We need the long bottom members of a cart's box frame, two a year, one for each side and interchangeable.

Measure from the front end. A 30 mm corner cube butts on each end, 1790 mm apart face to face, and pulls on the member's axis with one M8 screw. Cross members 30 mm square butt on the inner side at 360 and 687 mm. On one side of the cart, posts of the same section stand on top at 225 and 810 mm. Each of these has an M8 button-head screw in its end, which must be held by your part and tightened with a 5 mm key after the frame is closed.

An equipment floor loads it with up to 150 N over bumps, between 835 and 1455 mm. It is held up at its ends and at 687 mm. Other equipment will be bolted on at places that change during trials. Outdoor use, wet at times.

Equipment that moves about asks for a slot along every side, so I take 30 mm slotted profile in 6063-T6 and saw it to 1790 mm. Its 8.2 mm slots also hold the neighbours' M8 heads, which slide in from the end.

The key needs a way to those heads. I drill 6 mm holes right through at 360 and 687 mm in one direction, and at 225 and 810 mm in the other. Both rails get all four, so there is one part to make; on the side without posts two holes stay unused. Each end is tapped M8, 22 mm deep, in the profile's own core hole.

The outer lips alone give about 19,000 mm⁴. Taking the 150 N as one load in the middle of the 1103 mm span gives 41 N m and about 33 MPa, well within this alloy. The sag is then about 3 mm, which an equipment floor can follow.

CAD program (OpenSCAD, mm):

```openscad
// Lower rail. z runs from its front end; the Y values below count from the frame's front, 30 mm ahead of that end.

$fn = 96;
eps = 0.01;

// A light slotted aluminium section
side = 30;
slot = 8.2;
lip = 1.6;
web = 1.3;
core = 10.6;
hole = 6.8;

BAR = side;
LENGTH = 1850;
BELLY = 310;
DECK = 560;
LOW_Z = BELLY + BAR / 2;
HIGH_Z = DECK - BAR / 2;
LEAN = 15;
SLOPE = tan(LEAN);
RACK_BRACE_Y = 776;
RACK_FOOT_Y = RACK_BRACE_Y - (HIGH_Z - LOW_Z) * SLOPE;
SHELF_BRACE_Y = 390;  // the cross member at 360 mm on the rail
LOWER_BRACES = [SHELF_BRACE_Y, RACK_FOOT_Y];
MID_POST_Y = 840;
ARM_POST_Y = 255;  // both stand on the same side of the cart
END_THREAD = 22;
KEY_HOLE = 6;
thread = 8;
rail_length = LENGTH - 2 * BAR;

module pocket() {
    h = side / 2;
    c = core / 2;
    flank = web / 2 * sqrt(2);
    flat = c * tan(22.5);
    wide = h - lip - flank - 0.6;
    half = [
        [slot / 2, h + eps],
        [slot / 2, h - lip],
        [wide, h - lip],
        [wide, wide + flank],
        [(c + flat - flank) / 2, (c + flat + flank) / 2],
        [flat, c]
    ];
    polygon(concat(half, [for (i = [len(half) - 1:-1:0]) [-half[i][0], half[i][1]]]));
}

module section() {
    difference() {
        offset(r = 1) square(side - 2, center = true);
        for (angle = [0, 90, 180, 270])
            rotate(angle) pocket();
        circle(d = hole);
    }
}

module end_threads() {
    for (z = [-eps, rail_length - END_THREAD])
        translate([0, 0, z]) cylinder(d = thread, h = END_THREAD + eps);
}

module key_hole() {
    cylinder(d = KEY_HOLE, h = BAR + 2 * eps, center = true);
}

// Key holes reach the end screws of the cross members and posts.
module long_rail(braces) {
    difference() {
        linear_extrude(height = rail_length) section();
        end_threads();
        for (y = braces)
            translate([0, 0, y - BAR]) rotate([0, 90, 0]) key_hole();
        for (y = [ARM_POST_Y, MID_POST_Y])
            translate([0, 0, y - BAR]) rotate([90, 0, 0]) key_hole();
    }
}

long_rail(LOWER_BRACES);
```
